On each side of a pallet truck's lifting frame a plate holds one end of the crank shaft and pulls the fork's heel back against the push rod. Measure forward (f) from the front of the fork-face wall, and up (u) from the fork's lower edge.

The shaft, 31.75 mm, crosses at f = 135.5, u = 75. It pulls forward with 22 kN and down with 6 kN. A push-rod pin with a 25 mm head must pass through the plate from outside at f = 130, u = 31.3.

The plate joins the fork's outer web (f = 0, u = 0 to 53), the wall above it, a cross plate (f = 0 to 89, u = 53 to 62.5) and a front wall at f = 349. A thin cover lies outside, held by M6 screws at f = 36.7 and 206.7, u = 183. Beyond f = 250 a plastic hood comes down to u = 163; stay below it. 800 a year, indoors.

The plate is a tension member with a bearing hole, and flat: laser-cut S355, 7.94 mm thick, ready to weld along its edges.

The shaft hole is 32 mm, 0.25 mm over the shaft. Its edge carries 22,800 / (31.75 × 7.94) = 90 MPa. The access hole below is 28 mm, which passes the 25 mm pin head, and leaves 14 mm of steel between the two holes. Across both holes 143 mm of the plate's 203 mm height remain, so the mean stress is 22,000 / (143 × 7.94) = 19 MPa; the downward load adds about 15 MPa of bending at the fork. Thickness is therefore set by the shaft's bearing and the welds.

The outline fills the space between fork and front wall. It is 203 mm high behind, where the cover screws need metal, and steps down to 160 mm at f = 246, 3 mm under the hood's edge. The two screw holes are tapped M6 in the plate itself. The same blank serves both sides.

The part in build123d (millimetres):

```python
"""Side plate. The push rod's front pin is pressed in through the hole under the crank shaft. Here x runs backward and y up: x = 400.24 - f, y = u + 102"""

import math
from build123d import *

sin = lambda degrees: math.sin(math.radians(degrees))
cos = lambda degrees: math.cos(math.radians(degrees))
asin = lambda ratio: math.degrees(math.asin(ratio))
T3 = 3.04
T5 = 4.76
T8 = 7.94
LIFT, RAISED = 110, 75
FACE_Y = 405
FORK_H = 53
FORK_TOP = 80 + RAISED
FORK_BOTTOM = FORK_TOP - FORK_H
WALL_Y = FACE_Y - T5
LINK = 160
PIVOT = (106, 157)
UPPER_PIVOT = (30, 480)
LINK_ANGLE = asin((RAISED - LIFT / 2) / LINK)
CRANK, UPPER_END = ((y + LINK * cos(LINK_ANGLE), z + LINK * sin(LINK_ANGLE)) for y, z in (PIVOT, UPPER_PIVOT))
ARM = 120
ARM_LEVER = 33
CRANK_LEVER = LINK * ARM_LEVER / ARM
ROD_START = (CRANK[0] + CRANK_LEVER * sin(LINK_ANGLE), CRANK[1] - CRANK_LEVER * cos(LINK_ANGLE))
ROD_PIN_ACCESS = 28
CRANK_SHAFT_D = 31.75
ROOF_Y = 152
COVER_MID = (ROOF_Y + FACE_Y) / 2
COVER_SCREW_YS = (COVER_MID - 85, COVER_MID + 85)
COVER_SCREW_Z = 285
HOOD_WALL = 4
HOOD_BOTTOM = 265
WING_Y = 44
FRONT_Y = WING_Y + HOOD_WALL


def circles(points, d, mode=Mode.SUBTRACT):
    with Locations(*points):
        Circle(d / 2, mode=mode)


def outline(points, r=0):
    """A polygon whose corners are rounded by r, or by a third number of their own."""
    with BuildSketch(mode=Mode.PRIVATE) as flat:
        with BuildLine():
            Polyline([p[:2] for p in points], close=True)
        make_face()
        for p in points:
            if radius := p[2] if len(p) > 2 else r:
                fillet(flat.vertices().sort_by_distance((*p[:2], 0))[0], radius)
    face = flat.face()
    return face if face.normal_at().Z > 0 else -face


front, low = FRONT_Y + T3, HOOD_BOTTOM - 3
with BuildPart() as plate:
    with BuildSketch():
        add(outline([(front, FORK_BOTTOM), (WALL_Y, FORK_BOTTOM), (WALL_Y, 305), (ROOF_Y + 2, 305, 6), (ROOF_Y + 2, low), (front, low)]))
        circles([CRANK], CRANK_SHAFT_D + 0.25)
        circles([ROD_START], ROD_PIN_ACCESS)
        circles([(y, COVER_SCREW_Z) for y in COVER_SCREW_YS], 6)
    extrude(amount=T8)

result = plate.part
```
